Four of these pins carry a 43 kg circuit breaker in the open slots of two sliding steel rails, two pins a side, 140 mm apart. Measure outward from the outer face of the breaker's steel side, which is 3 mm thick and has a 10 mm hole for each pin. The rail lies 10 to 14 mm out. Its slot is 13.8 mm wide, round at the bottom and open at the top.

The breaker is lowered in from above. After that it must not slide off sideways, and the rails must not spread. A fixed guide passes 11 mm above the pin's axis, from 8 mm out, and a wall stands 22.5 mm out.

A short circuit's 9.8 kN tips the breaker on a 52 mm arm: 9.8 × 52/140/2 = 1.8 kN a pin. With the weight: 2.0 kN down at the rear, 1.7 up in front. Indoors; 80,000 a year.

The pin has to hold a rail on both faces and still drop into its slot, so it is a grooved stud. The groove is 4.6 wide over the 4 mm rail, 0.3 clear on each side, and its 13.5 neck rests in the 13.8 slot. The flanges are 20 in diameter: they lap the rail beside the slot, yet pass 1 mm under the guide. Their inner edges are coned by 1 mm, which opens the groove's mouth to 6.6 and leads it over the rail.

A 9.9 spigot centres the stud in the side's hole, and the flange is welded to the face. The guide can catch the flange 17 mm out, where 1.7 kN gives 29 N m. Even if the spigot carried it alone, that would be 29,000/95 = 305 MPa, which S355 stands and S235 does not.

All of it is round, so it is turned from bar. It is zinc plated after welding, together with the side.

CAD program (build123d, mm):

```python
"""Support stud. Its groove sits over the rail, 0.3 clear on each side, so the breaker can't slide off sideways, nor the rails spread; the flanges' cones lead it on.
Z runs outward from the inner face of the breaker's side; the outer face, from which the brief measures, is at Z = 3."""

from math import dist
from build123d import *

ADD = Mode.ADD
SHEET = 3
RAIL_IN, RAIL_T = 155.5, 4
STUD_D = 13.5
CASING_HALF = 142.5


def outline(*corners):
    """A polygon; a corner's third number is its radius."""
    with BuildSketch() as sketch:
        Polygon(*[c[:2] for c in corners], align=None)
        for radius in sorted({c[2] for c in corners if len(c) > 2}):
            fillet([v for v in sketch.vertices() if any(c[2:] == (radius,) and dist(c[:2], (v.X, v.Y)) < 1e-6 for c in corners)], radius)
    return sketch.sketch


def spin(*profile, mode=ADD):
    """Revolves (radius, z) corners about Z."""
    revolve(Plane.XZ * outline(*profile), Axis.Z, mode=mode)


SUPPORT_GROOVE, SUPPORT_FLANGE_D = (RAIL_IN - CASING_HALF - 0.3, RAIL_IN + RAIL_T - CASING_HALF + 0.3), 20

inner, outer = SUPPORT_GROOVE
neck, flange, end = STUD_D / 2, SUPPORT_FLANGE_D / 2, outer + 3
with BuildPart() as part:
    spin((0, 0), (4.45, 0), (4.95, 0.5), (4.95, SHEET), (flange, SHEET), (flange, inner - 1), (flange - 1, inner), (neck, inner),
         (neck, outer), (flange - 1, outer), (flange, outer + 1), (flange, end - 0.3), (flange - 0.3, end), (0, end))

result = part.part
```
